The owner turns this part to set a mower's cutting height: nine positions, 40° apart, the middle one pointing forward (+y). Datum: the shaft's axis on the console's top face, z up.

- Shaft: Ø12, with one flat 4.5 mm from the axis on the +x side at the middle setting. It ends at z −10 and is tapped M4. The flat starts at z −23.5. The console hole round it is Ø18.
- A sprung Ø5 ball stands 2 mm out of the console, 29.3 mm from the axis, 30° from +x toward +y. It should click at each position.
- A fixed fin, 3 mm thick, 12.3 mm long across and 7 mm high, stands 20 mm behind the axis. It must stop the turn at ±160°.
- Height marks are on the console from 32.5 mm radius outward.
- A lid closes at z 30.

Turning takes up to 0.5 N m; allow 2 N m against the stop. Outdoor use, wet hands. 30,000 a year.

Wet hands and half a newton metre call for a bar to grip, not a smooth disc. The bar is 22 mm wide and 53 mm long, and its top is at z 26, under the lid. It stands on a Ø62 cap, and a pointer reaches 33.7 mm, just over the marks.

ASA stands up to sun and rain, and moulding forms all the functions at once. The cap's rim runs 1 mm above the console and is 3.4 mm thick, centred over the ball. Nine V notches in it, 1.4 mm deep, make the clicks.

Inside, a 1.9 mm rib runs from hub to rim and meets the fin's ends at ±160°. At 20 mm radius, 2 N m is 100 N, and the rib is held at both ends and along its top.

The hub goes down through the console to z −23. Its bore has the single flat, so the knob fits only one way, and an M4 screw from above holds it.

CAD program (build123d, mm):

```python
"""Height knob. The origin is on the shaft's axis, 214 mm below the console's top face, so z 214 here is the brief's z 0."""

import math
from build123d import *

def mirrored(half):
    """A whole outline from its right half, listed from -y to +y."""
    return [*half, *[(-x, *rest) for x, *rest in reversed(half) if x]]


def rect(x0, x1, y0, y1, radius=0):
    x0, x1 = sorted((x0, x1))
    return [(x0, y0, radius), (x1, y0, radius), (x1, y1, radius), (x0, y1, radius)]


def centred(width, length, radius=0, x=0, y=0):
    return rect(x - width / 2, x + width / 2, y - length / 2, y + length / 2, radius)


DRAFT = 1
RIB_DRAFT = 0.6
WALL = 3  # under the screw's head
SKIN = 2.5  # top of cap and bar
CUT_HEIGHT = 40
CUT_LOW = 20
CUT_HIGH = 60
KNOB_R = 31
KNOB_Z = 215
CAM_RISE = 5
CAM_PITCH = 40
CAM_LANDS = range((CUT_LOW - CUT_HEIGHT) // CAM_RISE, (CUT_HIGH - CUT_HEIGHT) // CAM_RISE + 1)
CAM_Z = 102
ADJUSTER_D = 12
ADJUSTER_FLAT = 4.5
ADJUSTER_Z = (CAM_Z + WALL, 204)
KNOB_HUB_Z = 191
KNOB_RIB = 1.9
DETENT_ANGLE = 30


def outline(corners, inset=0):
    """A closed line through corners (x, y, radius), moved inward by the inset."""
    corners = [(Vector(c[0], c[1]), c[2] if len(c) > 2 else 0) for c in corners]
    if sum(a.cross(b).Z for (a, _), (b, _) in zip(corners, corners[1:] + corners[:1])) < 0:
        corners.reverse()
    bends = []
    for k, (point, radius) in enumerate(corners):
        coming, going = (point - corners[k - 1][0]).normalized(), (corners[(k + 1) % len(corners)][0] - point).normalized()
        half = math.atan2(coming.cross(going).Z, coming.dot(going)) / 2
        inward, sense = Vector(0, 0, 1).cross(coming + going).normalized(), math.copysign(1, half)
        point += inward * (inset / math.cos(half))
        radius = max(radius - sense * inset, 0.4) if radius else 0
        reach = radius * math.tan(abs(half))
        bends.append((point - coming * reach, point + inward * (sense * radius * (1 / math.cos(half) - 1)), point + going * reach))
    edges = []
    for (start, middle, end), (following, _, _) in zip(bends, bends[1:] + bends[:1]):
        if (end - start).length > 1e-6:
            edges.append(Edge.make_three_point_arc(start, middle, end))
        if (following - end).length > 1e-6:
            edges.append(Edge.make_line(end, following))
    return Wire(edges)


def plan(corners, z=0, inset=0):
    return Face(outline(corners, inset)).moved(Pos(0, 0, z))


def side_view(corners, inset=0):
    """A sketch of (y, z, radius) on the centre plane."""
    return Plane.YZ * plan(corners, 0, inset)


def section(corners):
    """A sketch of (r, z, radius) to revolve about Z."""
    return Plane.XZ * plan(corners)


def prism(corners, z0, z1, draft=DRAFT, inset=0):
    """An outline at z0, extruded to z1 and narrowing on its way by the draft."""
    if draft < 0:
        return prism(corners, z1, z0, -draft, inset + abs(z1 - z0) * math.tan(math.radians(draft)))
    sketch, way = plan(corners, 0, inset), (0, 0, abs(z1 - z0))
    solid = Solid.extrude_taper(sketch, way, draft) if draft else Solid.extrude(sketch, way)
    return (solid if z1 > z0 else solid.mirror(Plane.XY)).moved(Pos(0, 0, z0))


def peg(x, y, z0, z1, d, draft=RIB_DRAFT):
    """A round post or hole from z0 to z1, of diameter d at z1 and wider at z0 by the draft."""
    plane, height = Plane((x, y, z0), z_dir=(0, 0, z1 - z0)), abs(z1 - z0)
    if not draft:
        return Solid.make_cylinder(d / 2, height, plane)
    return Solid.make_cone(d / 2 + height * math.tan(math.radians(draft)), d / 2, height, plane)


def pad(outlines, z0, z1, draft=DRAFT, inset=0, mode=Mode.ADD):
    """Extrudes one outline, or a list of them, with draft."""
    add([prism(o, z0, z1, draft, inset) for o in (outlines if isinstance(outlines[0], list) else [outlines])], mode=mode)


def pocket(outlines, z0, z1, draft=DRAFT, inset=0):
    pad(outlines, z0, z1, draft, inset, Mode.SUBTRACT)


def bosses(places, z0, z1, d, draft=RIB_DRAFT, mode=Mode.ADD):
    add([peg(x, y, z0, z1, d, draft) for x, y, *_ in places], mode=mode)


def holes(places, z0, z1, d, draft=0):
    bosses(places, z0, z1, d, draft, Mode.SUBTRACT)


def keyed(z, play):
    """The section of the hole for the shaft; its one flat lets the knob go on one way only."""
    with BuildSketch() as sketch:
        Circle(ADJUSTER_D / 2 + play)
        with Locations((ADJUSTER_FLAT + play, 0)):
            Rectangle(ADJUSTER_D, ADJUSTER_D + 2, align=(Align.MIN, Align.CENTER), mode=Mode.SUBTRACT)
    return sketch.sketch.moved(Pos(0, 0, z))


def detent_notches():
    """One notch for each cutting height."""
    notch = Solid.extrude(side_view([(-4.15, KNOB_Z - 1), (4.15, KNOB_Z - 1), (0, KNOB_Z + 1.39)]).moved(Pos(KNOB_R - 5, 0, 0)), (6, 0, 0))
    return [notch.rotate(Axis.Z, DETENT_ANGLE + CAM_PITCH * k) for k in CAM_LANDS]


top, grip_top, seat = 228, 240, ADJUSTER_Z[1]
bar = centred(22, 2 * KNOB_R - 9, 7)
with BuildPart() as knob:
    revolve(section([(0, top), (KNOB_R - 0.3, top, 3), (KNOB_R, KNOB_Z), (KNOB_R - 3.4, KNOB_Z), (KNOB_R - 3.6, top - SKIN, 1), (0, top - SKIN)]), Axis.Z)
    pad(bar, top - 1, grip_top, 4)
    fillet(knob.faces().sort_by(Axis.Z)[-1].edges(), 2)
    pocket(bar, top - SKIN, grip_top - SKIN, 4, 2.4)
    pad(mirrored([(2.4, KNOB_R - 1.5), (0, KNOB_R + 3.5, 0.6)]), KNOB_Z, top - 3)  # pointer
    for reach, end in ((KNOB_R - 2, top - 1), (KNOB_R - 6.5, grip_top - 1.5)):  # the rib that meets the stop
        pad(rect(-KNOB_RIB / 2, KNOB_RIB / 2, 7, reach), KNOB_Z, end, -RIB_DRAFT)
    bosses([(0, 0)], grip_top - 1.5, KNOB_HUB_Z, 16.4, 0.8)
    holes([(0, 0)], grip_top, seat + WALL, 11, 2)
    holes([(0, 0)], seat, seat + WALL, 4.5)
    extrude(keyed(KNOB_HUB_Z, 0.2), seat - KNOB_HUB_Z, taper=RIB_DRAFT, mode=Mode.SUBTRACT)
    add(detent_notches(), mode=Mode.SUBTRACT)

result = knob.part
```
